This shelf stores 24 tool holders, 60 kg in all, and may sag 4 mm. Its datum is the centre of its top face. Plastic seats snap into 54.5 mm holes, six along at 101.6 mm and four across at 100 mm; their collars are 73 mm wide and their barbs catch 3.1 mm below the top face.

The shelf hangs between two channel-shaped end panels, with inner faces 657 mm apart and flanges 439 mm apart inside. M6 bolts pass through the flanges at 316 mm from the centre, 14.3 and 39.7 mm down, and through the end faces at 135.5 mm either side of the middle, 27 mm down. One person lowers it in from above and needs it held while bolting. Tools below need everything to end within 90 mm of the top face. Coolant drips on it. Yearly need: 2,000.

Sag sets the sheet. A solid 2.5 mm steel plate of this size sags 1.9 mm under 60 kg, and the seat holes bring that to an estimated 3 mm, still to be tested. At 2 mm it would nearly double and fail. The barbs also need a sheet under 3.1 mm with its coat, so 2.5 mm S235 suits both.

Four edges fold down 54 mm. They stiffen the outline and take the corner bolts. The shelf is 656 x 438 mm, which leaves 0.5 mm all round to lower it in.

The end holes are open slots with a mouth flared to 16 mm. They drop onto four loose bolts, which carry the shelf while its corners are bolted. Holes of 3 mm midway between neighbouring seats drain what gathers between the collars.

A turret punch makes each seat in one stroke, which matters at 48,000 seats a year. The rim is broken 0.3 mm for hands, then the shelf is powder coated.

CAD program (FreeCAD, mm):

```python
"""Shelf. Lies on its top face. The open slots in its ends carry it on four loose bolts while the corners are bolted."""

import FreeCAD as App
import Part
from FreeCAD import Vector

LENGTH, DEPTH = 660, 442
SHEET = 1.5
PAN_T = 2.5
RIM = 54  # depth of the shelf's folded edges
FLANGE = 28  # folded edge of a side panel
PLAY = 0.5  # all round what slides in between the panels; the coat and the bolts take it up
RELIEF = 0.5  # a corner notch runs this far past the bend
EDGE_BREAK = 0.3  # on both sides of the cut edges that hands meet, brushed on in the flat
BOLT_HOLE = 7.5
BOLT_PAIR = 25.4  # the two bolts at a corner
FACE_BOLTS = 271  # the two bolts through a panel's face
PAN_L, PAN_W = LENGTH - 2 * SHEET, DEPTH - 2 * (SHEET + PLAY)
SHELF_L = PAN_L - 2 * PLAY
CORNER_BOLTS = LENGTH - FLANGE
NOTCH = 2 * PAN_T + RELIEF
END_X, EAR_H = PAN_L / 2 - SHEET - RELIEF, RIM - NOTCH - RELIEF  # bolting ears end just short of the panel's bend
SEAT_HOLE = 54.5
SEATS = (101.6, 100, 6, 4)  # pitches and counts, along and across
DRAIN_D = 3  # one midway between each two seats
DRAINS = [(*SEATS[:2], SEATS[2] - 1, SEATS[3]), (*SEATS[:3], SEATS[3] - 1)]
BOLT_D = 6
SLOT_DEPTH, SLOT_MOUTH = (RIM + BOLT_D) / 2, 16  # flared slots by which a shelf drops onto its face bolts


def grid(dx, dy, nx, ny):
    """Points of a centred grid, from its pitches and counts."""
    return [((i - (nx - 1) / 2) * dx, (j - (ny - 1) / 2) * dy) for i in range(nx) for j in range(ny)]


def trough(length, width, bottom, radius):
    """Block along X with its two long bottom edges rounded."""
    block = Part.makeBox(length, width, RIM, Vector(-length / 2, -width / 2, bottom))
    edges = [e for e in block.Edges if abs(e.CenterOfMass.z - bottom) < 0.01 and abs(e.CenterOfMass.x) < 0.01]
    return block.makeFillet(radius, edges)


def channel(width, t, length):
    """Folded channel along X that lies on its back."""
    return trough(length, width, 0, 2 * t).cut(trough(length, width - 2 * t, t, t))


def pan(length):
    """Four-sided pan, rim up, with the bolt holes that meet the side panels' flanges."""
    sides = channel(PAN_W, PAN_T, length - 2 * NOTCH)
    ends = channel(length, PAN_T, PAN_W - 2 * NOTCH).rotated(Vector(0, 0, 0), Vector(0, 0, 1), 90)
    # the long sides run on into bolting ears
    ears = [
        Part.makeBox(2 * END_X, PAN_T, EAR_H, Vector(-END_X, y, RIM - EAR_H))
        for y in (-PAN_W / 2, PAN_W / 2 - PAN_T)
    ]
    body = sides.multiFuse([ends] + ears).removeSplitter()

    # the rim; the panels cover the corners
    rim = [e for e in body.Edges if abs(e.CenterOfMass.z - RIM) < 0.01 and e.Length > 2 * PAN_T]
    body = body.makeChamfer(EDGE_BREAK, rim)

    bolts = [
        Part.makeCylinder(BOLT_HOLE / 2, DEPTH, Vector(x, -DEPTH / 2, RIM / 2 + z), Vector(0, 1, 0))
        for x, z in grid(CORNER_BOLTS, BOLT_PAIR, 2, 2)
    ]
    return body.cut(bolts)


def floor_holes(diameter, places):
    """Cutters for round holes through the floor."""
    return [Part.makeCylinder(diameter / 2, 3 * PAN_T, Vector(x, y, -PAN_T)) for x, y in places]


def face_slot(y):
    """Cutter for the flared slots at y, through both ends."""
    x, r, mouth = -LENGTH / 2, BOLT_HOLE / 2, SLOT_MOUTH / 2
    neck = RIM - (mouth - r)
    seat = RIM - SLOT_DEPTH + r
    left, right = Vector(x, y - r, seat), Vector(x, y + r, seat)
    arc = Part.Arc(left, Vector(x, y, RIM - SLOT_DEPTH), right).toShape()
    sides = Part.makePolygon([
        right,
        Vector(x, y + r, neck),
        Vector(x, y + mouth, RIM),
        Vector(x, y - mouth, RIM),
        Vector(x, y - r, neck),
        left,
    ])
    return Part.Face(Part.Wire([arc] + sides.Edges)).extrude(Vector(LENGTH, 0, 0))


shelf = pan(SHELF_L)
cutters = floor_holes(SEAT_HOLE, grid(*SEATS))
for drains in DRAINS:
    cutters += floor_holes(DRAIN_D, grid(*drains))
cutters += [face_slot(y) for y in (-FACE_BOLTS / 2, FACE_BOLTS / 2)]

result = shelf.cut(cutters)
Part.show(result)
```
